This plate joins a drive wheel and a castor, and rocks 2.6° each way about a pin between them. 600 a year.

Datum: the axle; forward and up are positive.

- Motor inside, reducer outside: both 70 mm pilots; four M6 on 90 mm at 45°, six M8 on 120 mm.
- Pivot boss at 175: 42 mm spigot, four M6 on 54 mm.
- Castor pad on the inner face: 320 to 424, underside at +25, 12.7 thick, with a 22 mm rib on top at 372. The castor's wheels swivel under the plate, up to axle height.
- Floor plate top at −68.65, open beside the axle. Rubber buffers on it, 20 across and 15 high, at −128 and 286.
- Steel stop bar above −128, underside at +12.35.
- Beam and ties up to −44, within 29 of the pivot.

Worst loads: 4.6 kN at the tyre, 43 outboard; 5.1 kN at the castor's contact, 348 ahead and 65 inboard.

The pivot section decides the thickness. The castor bends it with 5.1 kN × 173 mm = 0.88 kN·m. A plate 19.05 mm thick and 79 mm deep, less the 42 mm bore, takes that at about 52 MPa. The castor's 65 mm offset adds 0.33 kN·m of twist, about 40 MPa of shear in the full section, so S355 has ample reserve.

The outline follows the neighbours:

- A 144 mm eye surrounds the wheel's bolt circles.
- The underside at −39.4 clears beam and ties through the whole swing.
- Wheel down, the tail meets its buffer. Wheel up, the belly squeezes the other by 1.5 mm until the sloped tail lies flat against the underside of the steel bar.
- The front rises to +4, so that the castor can swivel beneath it.

The profile is plasma cut with stock in both bores. Welding on the castor's pad moves the plate, so both bores are milled afterwards in one set-up. That keeps pivot and axle parallel, and one bore centres motor and reducer together.

The part in FreeCAD (millimetres):

```python
"""Rocker plate. The origin is the axle, x points forward. Wheel down, its tail meets a buffer. Wheel up, its belly squeezes the other buffer until its tail lies against the stop bar."""

import math
import FreeCAD as App
import Part
from FreeCAD import Vector


def sind(angle):
    return math.sin(math.radians(angle))


def cosd(angle):
    return math.cos(math.radians(angle))


def tand(angle):
    return math.tan(math.radians(angle))


def circle_of(diameter, count, start=0):
    return [(diameter / 2 * cosd(start + 360 * k / count), diameter / 2 * sind(start + 360 * k / count)) for k in range(count)]


CLEAR = {3: 3.4, 4: 4.5, 5: 5.5, 6: 6.6, 8: 9, 10: 11}  # ISO 273 clearance holes
RIB_T = 6.35
THICK = 12.7
FLOOR_Z = 25
FLOOR_TOP = FLOOR_Z + RIB_T
FRONT_CASTOR = (275, 372)
LARGE_CASTOR_HEIGHT = 125
CASTOR_PLATE = 100
AXLE_Z = 100
PIVOT_Y = 175
ROCKER_T = 19.05
ROCKER_SWING = 2.6
ROCKER_BACK, ROCKER_CHIN, ROCKER_TAIL, ROCKER_BELLY, GUSSET = 40, (46, 4), 15, 14, (95, 22)
ROCKER_EYE = 144
BOSS_HOLE = 42
BOSS_PCD = 54
BUFFER_D, BUFFER_H, BUFFER_YS, BUFFER_SQUEEZE = 20, 15, (-128, 286), 1.5
STOP_POST_L = 81
STOP_BAR_Z = FLOOR_TOP + STOP_POST_L
REDUCER_PCD = 120
REDUCER_SCREWS = 6
WHEEL_SERVO = (80, 160, 70, 90, 6, 19, 35)


def outline(points, radius):
    """A face with rounded corners."""
    corners = [Vector(x, y, 0) for x, y in points]
    arcs = []
    for k, corner in enumerate(corners):
        back = (corners[k - 1] - corner).normalize()
        ahead = (corners[(k + 1) % len(corners)] - corner).normalize()
        inward = (back + ahead).normalize()
        half = back.getAngle(ahead) / 2
        reach = radius / math.tan(half)
        middle = corner + inward * (radius / math.sin(half) - radius)
        arcs.append(Part.Arc(corner + back * reach, middle, corner + ahead * reach).toShape())
    edges = []
    for k, arc in enumerate(arcs):
        start = arcs[k - 1].Vertexes[-1].Point
        edges += [Part.LineSegment(start, arc.Vertexes[0].Point).toShape(), arc]
    return Part.Face(Part.Wire(edges))


def shifted(places, x, y):
    return [(x + u, y + v) for u, v in places]


def holes(diameter, places):
    return [Part.makeCylinder(diameter / 2, ROCKER_T + 2, Vector(x, y, -1)) for x, y in places]


MOTOR_HOLES, REDUCER_HOLES = circle_of(WHEEL_SERVO[3], 4, 45), circle_of(REDUCER_PCD, REDUCER_SCREWS)
BOSS_HOLES = circle_of(BOSS_PCD, 4, 45)

stop = lambda y: FLOOR_TOP + BUFFER_H - AXLE_Z + (abs(y - PIVOT_Y) + BUFFER_D / 2) * tand(ROCKER_SWING)
under_bar = lambda y: (y, (STOP_BAR_Z - AXLE_Z) / cosd(ROCKER_SWING) - (PIVOT_Y - y) * tand(ROCKER_SWING))
(tail, belly), castor, (throat, chin), pad = BUFFER_YS, FRONT_CASTOR[1], ROCKER_CHIN, LARGE_CASTOR_HEIGHT - AXLE_Z
end, low, crown = castor + CASTOR_PLATE / 2, stop(belly) - BUFFER_SQUEEZE, pad + THICK + GUSSET[1]
points = [(tail - ROCKER_TAIL, stop(tail)), (belly - 2 * ROCKER_BELLY, stop(tail)), (belly - ROCKER_BELLY, low), (belly + ROCKER_BELLY, low), (castor - throat, chin), (castor, chin), (end, pad - 6),
          (end, pad + THICK + 6), (castor + THICK, crown), (castor - throat, crown), (belly - 2 * ROCKER_BELLY, ROCKER_BACK), (0, ROCKER_BACK), under_bar(tail + 2 * ROCKER_TAIL), under_bar(tail - ROCKER_TAIL)]

part = outline(points, 6).extrude(Vector(0, 0, ROCKER_T))
part = part.fuse(Part.makeCylinder(ROCKER_EYE / 2, ROCKER_T)).removeSplitter()
cutters = holes(WHEEL_SERVO[2], [(0, 0)])  # H7: centres the motor from one side and the reducer from the other
cutters += holes(BOSS_HOLE, [(PIVOT_Y, 0)])
cutters += holes(6, MOTOR_HOLES + shifted(BOSS_HOLES, PIVOT_Y, 0))
cutters += holes(CLEAR[8], REDUCER_HOLES)

result = part.cut(cutters)
Part.show(result)
```
